In a pair of compound loppers, this arm joins the lower handle to the linkage that drives the blade. Take its pivot, an 8.88 mm bolt, as origin and x along the handle: a 10.88 mm link bolt at (28.5, 0) carries up to 10 kN, the handle starts at x = 106 with a tube that grips from 8 mm further back in grooves 20.2 mm across and 4.7 mm wide, 5 mm pins cross it 27 and 85 mm behind the handle's start, and the hand pushes sideways with 250 N at x = 723. The arm slides on the flat face of the fixed jaw, outdoors and in sap, and ends both strokes: shut, it strikes an 18 mm buffer head centred at (90, 19.5) and tilted 2.5°, and fully open it meets the blade's straight tail edge, which passes through (-9, 9.3) at 44° to x; 50,000 a year.

Bending from the hand decides the section. At the link bolt the moment is 250 × 694 = 174 N·m. A plate 4.5 mm thick and about 22 mm deep, less the 11 mm hole, has about 314 mm³, so it sees 550 MPa. Soft steel would bend, and I use C45 hardened to 42 HRC.

The outline is blanked, the holes are drilled and reamed, and the face that runs on the jaw is ground after hardening; zinc follows. Hydrogen from the plating bath can crack steel as hard as this, so the arms are baked overnight at about 200 °C, starting within 4 hours of plating. The tang is 20 mm wide with a 15 mm radius at its root, and sees about 510 MPa where the tube starts.

Both stops are part of the outline, so they cost nothing extra. A lug rises to about y = 20, with a nearly square face under the buffer head. On the nose, a short flat at 44° lies against the blade's tail, so that the blow isn't taken on a corner.

CAD program (CadQuery, mm):

```python
"""Lever arm."""

import cadquery as cq

CRANK = 28.5
PLATE = 4.5
EYE = 10.5
PIVOT = 9
LINK_PIVOT = 11
LEVER_L = 106
TANG_L, TANG_W, ROOT_W, ROOT_L, ROOT_R = 93, 20, 24, 4, 15  # the root blends into the tang just ahead of the tube
LEVER_LUG = [(103.5, 13.5, 5), (101, 20, 2.5), (82, 19, 2.5), (77, EYE, 8)]
STOP_FLAT = [(-7.7, EYE, 1), (-11.5, 6.8, 1)]  # lies flat on the blade's tail when fully open
LEVER_NOSE = [*STOP_FLAT, (-EYE, -EYE, 6), (LEVER_L - 2, -13, 3)]
ROLL_D = 5
TANG_PINS = (27, 85)


def rounded(corners):
    """A plate with these corners, each rounded to its radius."""
    plate = cq.Workplane("XY").polyline([c[:2] for c in corners]).close().extrude(PLATE)
    for x, y, radius in corners:
        if radius:
            corner = cq.selectors.NearestToPointSelector((x, y, PLATE / 2))
            plate = plate.edges("|Z").edges(corner).fillet(radius)
    return plate


def tang(x, y):
    half = [(0, ROOT_W / 2, 0), (ROOT_L, TANG_W / 2, ROOT_R), (TANG_L, TANG_W / 2, 4)]
    return [(x + u, y - v, r) for u, v, r in half] + [(x + u, y + v, r) for u, v, r in half[::-1]]


arm = (
    rounded(LEVER_LUG + LEVER_NOSE + tang(LEVER_L, 0))
    .faces(">Z")
    .workplane(origin=(0, 0, 0))
    .pushPoints([(0, 0)])
    .hole(PIVOT)
    .pushPoints([(CRANK, 0)])
    .hole(LINK_PIVOT)
    .pushPoints([(LEVER_L + x, 0) for x in TANG_PINS])
    .hole(ROLL_D)
)

result = arm
```
